This is the front door of a delivery robot's upper compartment. It slides down 295 mm to open.

Datum: robot's centre on the floor, y rearward, z up. The robot's outline is 410 × 490 mm with 75 mm corners, and the door continues it.

- Compartment opening: x = ±157, z = 617 to 940. A tray stands in it, its rim at z = 649; the open door must stay below that.
- Side covers begin at y = −172. The top cover's edge is at z = 944.5, and steps down 22 mm between x = 182 and 196.
- A fixed sill ends at z = 260; the open door must stay above it.
- A lower door, its top at z = 575 when shut, passes behind. Its face lies 13 mm inside the outline.
- Two steel straps, 80 mm high about z = 707, hold the door with M3 screws at x = ±112, z = 677 and 737. Their faces are at y = −238, their ends at x = ±100, and they follow the corner inside at 68 mm radius.

Guests lean on it with 50 N. It is the robot's face, wiped daily. 2,000 a year.

The door has 13 mm between the outline and the door behind it, so stiffness must come from shallow ribs. I mould it in ABS: a 3 mm wall with ribs 7 mm high, which leaves 3 mm to the lower door.

Level ribs stand every 30 mm and run through the screw bosses; six upright ones cross them. At 1.6 mm they are about half the wall, to limit sink marks on the face. Round the corners they fade into the wall. Under the straps they drop to 2.5 mm and leave 1.5 mm of play.

The panel runs from z = 557 to 943. Shut, it overlaps the lower door by 18 mm; open, it stops 2 mm above the sill, with its top at z = 648, 1 mm below the tray's rim. It wraps round both corners to y = −173.5, 1.5 mm from the covers, and its top edge follows their step.

Bosses 4 mm high take brass M3 inserts. How far the panel gives under a leaning guest is to be tested.

The part in CadQuery (millimetres):

```python
"""Upper door."""

import math
import cadquery as cq

HALF_W, HALF_D, CORNER = 205, 245, 75
WALL, RIB = 3, 1.6
ROOT_R = WALL / 2
DRAFT = 0.6
DOOR_BOSS = 4
DOOR_RIB_H, DOOR_RIB_DRAFT, DOOR_RIB_PITCH, DOOR_RIB_COLUMNS = 7, 1.5, (38, 30), 6
STEP_X, STEP_DROP = (182, 196), 22  # the upper door's top edge steps down at both corners
CREST_Z = 986
CARRIER_H = 80
CARRIER_END, CARRIER_PLAY = 100, 1.5  # x of its end behind the door, and how far its slots let it shift among the ribs
DOOR_SCREWS = (224, 60)
INSET, LIP, EDGE, BOTTOM, TOP, RIDE = 0, 8, -173.5, 557, 943, 707


def rise(length, angle=DRAFT):
    return length * math.tan(math.radians(angle))


def plan(inset, y=0, z=0):
    """The robot's rounded outline, drawn in by inset."""
    return (
        cq.Workplane("XY", origin=(0, y, z))
        .rect(2 * (HALF_W - CORNER), 2 * (HALF_D - CORNER))
        .offset2D(CORNER - inset)
    )


def column(inset, z0, z1):
    return plan(inset, z=z0).extrude(z1 - z0)


def door_face(inset, y, step_r=0):
    """A door as seen from the front, drawn in by inset."""
    low, high = BOTTOM + inset, TOP - inset
    half = [
        (HALF_D, low),
        (HALF_D, high - STEP_DROP),
        (STEP_X[1] - inset / 2, high - STEP_DROP),
        (STEP_X[0] - inset / 2, high),
    ]
    outline = half + [(-x, z) for x, z in half[::-1]]
    face = cq.Face.makeFromWires(cq.Wire.makePolygon([cq.Vector(x, y, z) for x, z in outline], close=True))
    if step_r:
        face = face.fillet2D(step_r, [v for v in face.Vertices() if abs(v.Center().x) < HALF_W])
    return face.outerWire()


def door_body(inset, step_r=0):
    body = cq.Solid.makeLoft(
        [door_face(inset, EDGE, step_r), door_face(inset + rise(CORNER), EDGE - CORNER, step_r)],
        True,
    )
    return cq.Workplane(obj=body).intersect(column(INSET + inset, 0, CREST_Z))


def door_crest():
    """The line of a door's rib tops in plan: it nears the wall round both corners."""
    return plan(INSET + WALL, y=DOOR_RIB_H)


def door_room():
    """What a door's lips leave free behind it."""
    return door_crest().extrude(CREST_Z).intersect(column(INSET + LIP, 0, CREST_Z))


def door_ribs():
    """Level ribs run through the bosses and round the corners, and upright ones from lip to lip. They are lower under the carriers."""
    inside, (pitch_x, pitch_z) = INSET + WALL - HALF_D, DOOR_RIB_PITCH
    levels = [z for z in range(RIDE % pitch_z, TOP - pitch_z, pitch_z) if z >= BOTTOM + pitch_z]
    root, height = inside - WALL / 2, DOOR_RIB_H + WALL / 2
    tip = RIB / 2 - rise(height, DOOR_RIB_DRAFT)
    hoop = (
        cq.Workplane("YZ")
        .polyline([(root, -RIB / 2), (root + height, -tip), (root + height, tip), (root, RIB / 2)])
        .close()
        .sweep(door_crest().val())
    )
    reach = CARRIER_H / 2 + CARRIER_PLAY
    seats = column(INSET + WALL + DOOR_BOSS - CARRIER_PLAY, RIDE - reach, RIDE + reach).cut(
        cq.Workplane("XY").box(2 * (CARRIER_END - CARRIER_PLAY), 3 * HALF_D, 3 * CREST_Z)
    )
    ribs = (
        cq.Workplane("ZX", origin=(0, root, TOP / 2))
        .rarray(1, pitch_x, 1, DOOR_RIB_COLUMNS)
        .rect(TOP, RIB)
        .extrude(height, taper=DOOR_RIB_DRAFT)
    )
    for z in levels:
        ribs = ribs.union(hoop.translate((0, 0, z)))
    return ribs.cut(seats).intersect(door_body(WALL - 1))


def door_screws(y):
    """The places of the door's screws at the given y, facing the back."""
    return (
        cq.Workplane("ZX", origin=(0, y, RIDE))
        .rect(DOOR_SCREWS[1], DOOR_SCREWS[0], forConstruction=True)
        .vertices()
    )


inside = INSET + WALL - HALF_D
hollow = door_body(WALL, WALL).faces("%CYLINDER or <Y").edges("not |Z").fillet(ROOT_R)
bosses = door_screws(inside).circle(8 / 2 + rise(DOOR_BOSS, 1)).extrude(DOOR_BOSS, taper=1)
holes = door_screws(inside + DOOR_BOSS).circle(2).extrude(-5)
panel = (
    door_body(0)
    .cut(hollow)
    .cut(door_room())
    .union(door_ribs())
    .union(bosses)
    .cut(holes)
)

result = panel
```
